At the front of a drill chuck, a cap keeps the turning plastic sleeve from sliding off and takes the knocks when the drill is put down or pushed against a wall. Measured back from the nose's front face, it grips a 20 mm nose whose straight knurl rises 0.1 mm, with a 1.3 mm chamfer at the front; its rear rim must stand at 5.8 mm to set the sleeve's end play, inside a sleeve recess 22.6 mm across. Bits and jaws pass through a tool bore that opens to 11.3 mm at the face, the only steady load is a hand's pull on the sleeve, the piece is in full view, and 200,000 are wanted each year.

A thin cup meets all of this in few press strokes: 1 mm DC01 sheet, drawn, restruck for its bevel and pierced, then nickel plated because it is seen and handled.

The bore is 19.94 mm. Over the knurl's crests, at 20.2 mm, that makes 0.26 mm of interference, enough to hold by pressing alone. The outside is 21.94 mm; stretched over the knurl, it still clears the sleeve's recess by 0.2 mm all round.

The cup seats on the nose's front face, so its depth of 5.8 mm places the rear rim. For that, the inner bevel is 1 mm, smaller than the nose's 1.3 mm chamfer, and the corner can't touch first.

The hole is 12.2 mm, a little wider than the tool bore's mouth, so no bit catches on its edge. A 1.6 mm bevel outside takes off the corner that would meet the wall.

The part in build123d (millimetres):

```python
"""Nose cap, drawn about z, which points out of the nose; the nose's front face is at z = 56.3 (NOSE_Z), not at 0."""

from math import radians, tan
from build123d import *

LENGTH = 57.3
SHEET, BEND_R = 1, 0.3
NOSE_D, CAP_Z, CAP_TIGHT = 20, 50.5, 0.06
CAP_HOLE, CAP_CHAMFER = 12.2, 1.6
NOSE_Z = LENGTH - SHEET


def section(*corners):
    """A half section from its corners: (r, z), or (r, z, blend radius)."""
    with BuildSketch(Plane.XZ) as sketch:
        with BuildLine():
            Polyline([corner[:2] for corner in corners], close=True)
        make_face()
        for r, z, blend in (corner for corner in corners if len(corner) == 3):
            fillet(sketch.vertices().sort_by_distance((r, z, 0))[0], blend)
    return sketch.sketch


def cap_form(wall):
    """The inside of the cap (wall 0) or its outside, as a solid."""
    r, top = (NOSE_D - CAP_TIGHT) / 2 + wall, NOSE_Z + wall
    bevel = CAP_CHAMFER - (SHEET - wall) * (1 - tan(radians(22.5)))
    with BuildPart() as form:
        revolve(section((0, CAP_Z), (r, CAP_Z), (r, top - bevel, BEND_R + wall), (r - bevel, top, BEND_R + wall), (0, top)), Axis.Z)
    return form.part


with BuildPart() as cap:
    add(cap_form(SHEET))
    add(cap_form(0), mode=Mode.SUBTRACT)
    with Locations((0, 0, LENGTH)):
        Hole(CAP_HOLE / 2)

result = cap.part
```
